Under the table of a gear hobbing machine, a tray of three welded sheets keeps cutting oil off the floor. This is the operator's half. Take x from the table's axis toward the support column, y toward the operator, and heights from the tray's underside.

- Joints: the rear half at y = 0, the end sheet at x = 1,120 mm.
- Outer edges: x = -1,760 and y = 1,310 mm, where oil must be held back to 100 mm high.
- It passes round the table's drum (radius 600), the bed (x below -800, y to 510) and the support column (x above 1,040, y to 280). Upright strips, 40 x 3 mm, are welded on there later.
- Support at height 0: a collar on the drum to radius 640, the top of the table's housing to x = ±628 and y = 660 mm, the guard's ledge from y = 1,200 mm, and a floor bearer at y = 910 to 970 mm, which ends at x = -1,315 mm. The chip conveyor's casing stands 6 mm lower, from x = 735 to 1,035 mm.
- Threads M8 below at x = ±600, y = 400 mm.
- Chips drop out at x = 770 to 1,000, up to y = 870 mm.
- A 25 mm auger shaft enters the x = -1,760 end at y = 800, 47 mm high. Its motor has a shaft seal; it is bedded in sealant on the outside and held by two M8 screws, 36 mm to each side of the shaft.
- A 6 mm oil tube rises through the tray at x = -680, y = 30 mm.
- Twelve a year.

Oil gets out at seams, so I make this half from one sheet, with no seam of its own in the floor. It is 3 mm S235, laser cut and bent. Flat, it measures about 2,975 x 1,405 mm, which comes out of a 3,000 x 1,500 mm sheet.

The two outer edges are folded up 100 mm. The corner between them is relieved for bending and closed by welding.

The cut-outs follow their neighbours closely: 2 mm round drum and column, 4 mm round the bed. The upright strips can then stand right at the edge. The inner edge still lies 38 mm on the drum's collar, and the outer edge 110 mm on the guard's ledge, so round the drum the sheet is carried on both sides. Beside the bed nothing lies under the inner edge for 964 mm, and the upright strip has to stiffen it. With about 0.2 N/mm on it, the strip alone (I = 3 x 40³ / 12 = 16,000 mm⁴) sags 5 x 0.2 x 964⁴ / (384 x 210,000 x 16,000) = 0.7 mm between its ends. Its end at the bed's corner hangs too, 196 mm from the screw at x = -600: half the load, 96 N, on a 300 mm width of sheet (I = 300 x 3³ / 12 = 675 mm⁴) lowers it by about 96 x 196³ / (3 x 210,000 x 675) = 1.7 mm. Beyond the chip opening the sheet can sag 6 mm, onto the conveyor's casing.

Two 9 mm holes take M8 screws into the threads below. They lie in the floor too, so the screws need sealant under their heads. In the end upstand, a 27 mm hole clears the auger's shaft, with a screw hole 36 mm to each side. All three lie lower than the 100 mm to which oil must be held back; the motor's sealant and shaft seal close them. There is also a 16.5 mm hole near the bed, for the oil tube. It lies in the floor, where a plain grommet with a 10 mm bore would leave 2 mm open all round the tube, and leak. An M16 x 1.5 cable gland with NBR seals, its clamping nut underneath, closes the hole on the tube instead. The hole only just clears the gland's thread, so that the seal under the sheet keeps its seat. A steel locknut is welded on above, and the gland is screwed into it from below once the joint at y = 0 is welded: that seam runs 30 mm from the tube, and its heat would spoil the seals.

The model, in build123d:

```python
"""Front pan.

The origin lies on the floor under the table's axis: the tray's underside is at z = 830, and the operator's side is -y.
"""

from math import acos, sin, tan
from build123d import *

BED_REAR = (-3100, -800)
REAR_HALF = 510
BED_GAP = 4
DRUM_R = 600
PAN_Z = 830
STAY_COLUMN_X = (1040, 1440)
STAY_COLUMN_HALF = 280
SHEET = 2
GUARD_HALF = 1400
PAN_PIPE_AT, PAN_SHEET, SMALL_HOLE = (-680, -30), 3, 16.5  # the hole clears a cable gland M16 x 1.5, which seals the oil tube
PAN_START = -1760
PAN_SPLICE = 1120
PAN_RIM = 100
PAN_GAP = 2
AUGER_Y = 800
AUGER_D = 80
AUGER_SHAFT = 25
CONVEYOR_X = 885
CONVEYOR_MOUTH = (115, 870)
CUT = Mode.SUBTRACT
UP = (Align.CENTER, Align.CENTER, Align.MIN)
DOWN = (Align.CENTER, Align.CENTER, Align.MAX)
WAYS = {"+z": (0, 0, 0), "-z": (180, 0, 0), "+x": (0, 90, 0), "-x": (0, -90, 0), "+y": (-90, 0, 0), "-y": (90, 0, 0)}
METRIC = {4: (0.7, 4.5, 7, 8, 3), 5: (0.8, 5.5, 8.5, 10, 4), 6: (1, 6.6, 10, 11, 5), 8: (1.25, 9, 13, 15, 6), 10: (1.5, 11, 16, 18, 8),
          12: (1.75, 13.5, 18, 20, 10), 16: (2, 17.5, 24, 26, 14), 20: (2.5, 22, 30, 33, 17), 24: (3, 26, 36, 40, 19)}


def on(way, x=0, y=0, z=0, turn=0):
    """A place whose own z axis points that way, turned about it."""
    return Pos(x, y, z) * Rot(*WAYS[way]) * Rot(0, 0, turn)


def both(half, about=0):
    return (about - half, about + half)


def mid(span):
    return (span[0] + span[1]) / 2


def long(span):
    return abs(span[1] - span[0])


def sided(side, span):
    return (side * span[0], side * span[1])


def inset(span, by):
    return (span[0] + by, span[1] - by)


def grid(us, vs):
    return [(u, v) for u in us for v in vs]


def path(points, radii, closed=True):
    """Straight lines through the points, with an arc at each corner that has a radius."""
    points, stations = [Vector(p) for p in points], []
    for k, (p, r) in enumerate(zip(points, radii)):
        if not r:
            stations.append([p])
            continue
        a, b = (points[k - 1] - p).normalized(), (points[(k + 1) % len(points)] - p).normalized()
        half = acos(a.dot(b)) / 2
        stations.append([p + a * (r / tan(half)), p + (a + b).normalized() * (r / sin(half) - r), p + b * (r / tan(half))])
    edges = []
    for k, here in enumerate(stations):
        if len(here) == 3:
            edges.append(Edge.make_three_point_arc(*here))
        if closed or k < len(stations) - 1:
            edges.append(Edge.make_line(here[-1], stations[(k + 1) % len(stations)][0]))
    return Wire(edges)


def spot(axis, u, v, w):
    """The point at w along an axis; u and v are the other two of x, y, z, in that order."""
    return {"x": (w, u, v), "y": (u, w, v), "z": (u, v, w)}[axis]


def sketch(axis, outline, at=0):
    """A face square to an axis, from corners (u, v) or (u, v, radius)."""
    return Face(path([spot(axis, p[0], p[1], at) for p in outline], [p[2] if len(p) > 2 else 0 for p in outline]))


def prism(axis, outline, span, mode=Mode.ADD):
    extrude(sketch(axis, outline, min(span)), long(span), dir=spot(axis, 0, 0, 1), mode=mode)


def block(xs, ys, zs, mode=Mode.ADD):
    with Locations((mid(xs), mid(ys), mid(zs))):
        Box(long(xs), long(ys), long(zs), mode=mode)


def boss(axis, d, span, *centres, mode=Mode.ADD):
    with Locations(*[on("+" + axis, *spot(axis, u, v, mid(span))) for u, v in centres or [(0, 0)]]):
        Cylinder(d / 2, long(span), mode=mode)


def bore(axis, d, span, *centres):
    boss(axis, d, span, *centres, mode=CUT)


def folded(line, t=SHEET, r=0):
    """The section of a sheet bent along a line of corners; the metal lies to its left, the inner radius is r, or else t."""
    points, r = [Vector(*p) for p in line], r or t
    normals = [Vector(a.Y - b.Y, b.X - a.X).normalized() for a, b in zip(points, points[1:])]
    right, left = [], []
    for p, a, b in zip(points, [normals[0], *normals], [*normals, normals[-1]]):
        q, turn = p + (a + b) * (t / (1 + a.dot(b))), a.cross(b).Z
        radii = (0, 0) if abs(turn) < 1e-9 else (r + t, r) if turn > 0 else (r, r + t)
        right.append((p.X, p.Y, radii[0]))
        left.append((q.X, q.Y, radii[1]))
    return right + left[::-1]


class Screws:
    """A pattern of socket screws: thread, length, what they pass before the thread, and the depth of their counterbores."""

    def __init__(self, d, length, grip, places, sunk=0):
        self.d, self.length, self.grip, self.places, self.sunk = d, length, grip, places, sunk

    @property
    def wall(self):
        return self.grip + self.sunk


def pattern(way, face, points, about=(0, 0)):
    """Places for screws whose heads look that way and bear on the plane at face."""
    return [on(way, *spot(way[1], about[0] + u, about[1] + v, face)) for u, v in points]


def within(frames, screws):
    return [frame * p for frame in frames for p in screws.places]


def spread(screws, frames):
    """The same pattern on each of these frames."""
    return Screws(screws.d, screws.length, screws.grip, within(frames, screws), screws.sunk)


def drill(screws, frame=Location()):
    """Clearance holes in the piece that stands at frame."""
    with Locations(*within([frame.inverse()], screws)):
        Cylinder(METRIC[screws.d][1] / 2, screws.grip, align=DOWN, mode=CUT)
        if screws.sunk:
            Cylinder(METRIC[screws.d][3] / 2, screws.sunk, align=UP, mode=CUT)


class Holes:
    """A pattern of holes, each along -z of its place; with a pitch they are tapped."""

    def __init__(self, d, depth, places, pitch=0):
        self.d, self.depth, self.places, self.pitch = d, depth, places, pitch


def sink(*patterns, frame=Location()):
    for holes in patterns:
        with Locations(*within([frame.inverse()], holes)):
            Cylinder(holes.d / 2, holes.depth, align=DOWN, mode=CUT)


PAN_HALF = GUARD_HALF - 90
PAN_TOP = PAN_Z + PAN_SHEET
AUGERS = [on("+x", PAN_START, y, PAN_TOP + PAN_SHEET + AUGER_D / 2 + 1, 180) for y in both(AUGER_Y)]
AUGER_SCREWS = Screws(8, 16, PAN_SHEET, pattern("+z", PAN_SHEET, grid([0], both(36))))
PAN_SCREWS = Screws(8, 16, PAN_SHEET, pattern("+z", PAN_Z + PAN_SHEET, grid(both(600), both(400))))


def pan_edges(end, side):
    """One side of the tray from its splice to one end, with both rims folded up and the corner relieved."""
    top, corner = PAN_Z + PAN_RIM, 2 * PAN_SHEET
    way = 1 if end < PAN_SPLICE else -1
    prism("y", folded([(end, top), (end, PAN_Z), (PAN_SPLICE, PAN_Z)][::way], PAN_SHEET), (0, side * (PAN_HALF - corner)))
    prism("x", folded([(0, PAN_Z), (side * PAN_HALF, PAN_Z), (side * PAN_HALF, top)][::side], PAN_SHEET), sorted((end + way * corner, PAN_SPLICE)))
    block(sorted((end, PAN_SPLICE)), sided(side, (PAN_HALF - PAN_SHEET, PAN_HALF)), (PAN_Z + corner, top))
    block(*[both(corner + 1, at) for at in (end, side * PAN_HALF, PAN_Z)], CUT)
    block(inset(STAY_COLUMN_X, -PAN_GAP), both(STAY_COLUMN_HALF + PAN_GAP), (PAN_Z, PAN_TOP), CUT)


def pan(side):
    """One side of the tray that catches the oil; its corners, its collars and the seams between its three sheets are seal welded."""
    zs = (PAN_Z, PAN_TOP)
    pan_edges(PAN_START, side)
    bore("z", 2 * (DRUM_R + PAN_GAP), zs)
    block((PAN_START, BED_REAR[1] + BED_GAP), both(REAR_HALF + BED_GAP), (PAN_Z, PAN_Z + PAN_RIM), CUT)
    block(both(CONVEYOR_MOUTH[0], CONVEYOR_X), both(CONVEYOR_MOUTH[1]), zs, CUT)
    bore("z", SMALL_HOLE, zs, PAN_PIPE_AT)
    sink(Holes(AUGER_SHAFT + 2, PAN_SHEET, [at * Pos(0, 0, PAN_SHEET) for at in AUGERS]))
    drill(spread(AUGER_SCREWS, AUGERS))
    drill(PAN_SCREWS)


with BuildPart() as p:
    pan(-1)

result = p.part
```
